Behind the column of an X-ray stand sit its 230 V servo drives and cables. This panel closes that space and comes off whenever a technician needs to reach them. Taking the column's rear face and the floor as datum, cables stand up to 15 mm behind the face, and the panel may reach 25 mm behind it. Above height 858 it has less room: there the rim of the round head cap starts 21.5 mm behind the face. Brass M6 posts on both flanks, screwed into the earthed steel frame, end 170 mm from the middle plane. They are 19 mm ahead of the face at heights 361 and 818, and 55 mm ahead at height 80. The side covers, with outer faces 173 mm from the middle, end 1.5 mm ahead of a line that runs 35 mm ahead of the face from height 945 down to 300 and then slants to 140 mm ahead at height 20. It is wiped with disinfectant and leaned on. 80 a year.

A tall U with almost parallel flanks would grip a forming mould, and it has at most 10 mm between the cables and its outer limit. Sheet metal suits it: 2 mm 5052 aluminium, laser-cut flat with its slanted edges and holes, then rolled at two corners to an 18 mm inside radius. The alloy bends well, does not rust under disinfectant and keeps the panel light for one person. A powder coat finishes it, but a coat all over would leave the metal unearthed in front of 230 V wiring. So a ring 14 mm across round each hole on the inside is masked from the coat, and the bare sheet bears on the brass posts, which earth it. The posts are under 12 mm across, so no coat gets between.

The back stands 20 mm behind the column, so its inner face clears the cables by 3 mm at rest. A lean of 200 N at mid-height bends it by up to 7.5 mm, and it then pushes on the cables, which hang loose and give way. The head cap's rim lies 1.5 mm behind the panel's top, so the cap must come off before the panel can be pulled straight back. The flanks lie on the posts at 170 mm and end 172 mm from the middle, 1 mm inside the side covers' faces. They are 55 mm long above and widen to 160 mm at the foot, following the covers' edge at a gap of 1.5 mm. Six 6.6 mm holes take M6 screws from the sides, so nothing shows on the back.

The model, in FreeCAD:

```python
"""Rear panel. x runs forward from the stand's pivot, with the column's rear face at -1595; y runs from the middle plane, z up from the floor."""

import FreeCAD as App
import Part
from FreeCAD import Vector

WALL = 3
STAND_HALF = 173
STAND_BOTTOM = 20
STAND_BACK = -1615
HEAD_R = 212
REAR_TOP = 945
REAR_T = 2
REAR_R = 18
REAR_HALF = STAND_HALF - WALL + REAR_T
REAR_SEAM = [(-1560, REAR_TOP), (-1560, 300), (-1455, STAND_BOTTOM)]
REAR_POSTS, REAR_LOW_POST = [(-1576, 818), (-1576, 361)], [(-1540, 80)]
CLEAR = {3: 3.4, 4: 4.5, 5: 5.5, 6: 6.6, 8: 9, 10: 11, 12: 13.5}


def block(back, half, radius):
    """A block from back to x = 0, its two upright rear edges rounded."""
    box = Part.makeBox(-back, 2 * half, REAR_TOP - STAND_BOTTOM, Vector(back, -half, STAND_BOTTOM))
    edges = [e for e in box.Edges if e.BoundBox.XMax < back + 1 and e.BoundBox.ZLength > 1]
    return box.makeFillet(radius, edges)


panel = block(STAND_BACK, REAR_HALF, REAR_R + REAR_T).cut(block(STAND_BACK + REAR_T, REAR_HALF - REAR_T, REAR_R))

side = [(STAND_BACK - 1, REAR_TOP), *REAR_SEAM, (STAND_BACK - 1, STAND_BOTTOM)]
points = [Vector(x, -HEAD_R, z) for x, z in side]
panel = panel.common(Part.Face(Part.makePolygon(points + points[:1])).extrude(Vector(0, 2 * HEAD_R, 0)))

# masked from the coat on the inside, 14 across, so that the posts earth the panel
holes = [
    Part.makeCylinder(CLEAR[6] / 2, 2 * REAR_HALF, Vector(x, -REAR_HALF, z), Vector(0, 1, 0))
    for x, z in REAR_POSTS + REAR_LOW_POST
]
panel = panel.cut(holes)

result = panel.removeSplitter()
Part.show(result)
```
